Crews lift a drone's 20 L spray tank out and set it on the ground to fill or clean it. An outlet fitting hangs 44 mm below the tank's flat floor and must not touch the ground. The tank stands on four of these parts.

- The tank is HDPE with a 3 mm floor. Measured from the outlet's axis, the parts stand at x = -80 and +26 mm, y = ±72 mm.
- No joint may pierce the floor or leak.
- A full tank weighs 22 kg and may land on one part first: 216 N.
- Crop chemicals, mud and washing.
- Quantity: 2,000 a year.

The fitting needs 44 mm, so the foot is 48 mm high and leaves about 4 mm of air on flat ground.

A joint that neither pierces nor leaks means welding, and only HDPE welds well to an HDPE tank. The foot is round, so it can be spun against the floor: its open rim, 28 mm across, melts into a ring.

It is injection moulded as a hollow cup with an even 3 mm wall. It narrows to 25 mm at the sole, which gives draft for the mould, and the sole's edge is rounded by 4.5 mm. The sprue sits in the middle of the sole, away from the weld.

Near the sole the wall has about 207 mm², so a full tank on one foot gives 216 / 207 = 1 MPa.

The model, in build123d:

```python
"""Tank foot, drawn upside down: z runs down from the tank's floor to the sole. Its rim, at z = 0, is spin-welded to the tank."""

from build123d import *

ON_FLOOR = (Align.CENTER, Align.CENTER, Align.MIN)
TANK_WALL = 3
TANK_FOOT_D = 28
TANK_FOOT_H = 48


def foot_body(wall=0):
    with BuildPart() as part:
        Cone(TANK_FOOT_D / 2 - wall, TANK_FOOT_D / 2 - 1.5 - wall, TANK_FOOT_H - wall, align=ON_FLOOR)
        fillet(part.edges().filter_by(GeomType.CIRCLE).group_by(Axis.Z)[-1], 4.5 - wall)
    return part.part


with BuildPart() as part:
    add(foot_body())
    add(foot_body(TANK_WALL), mode=Mode.SUBTRACT)

result = part.part
```
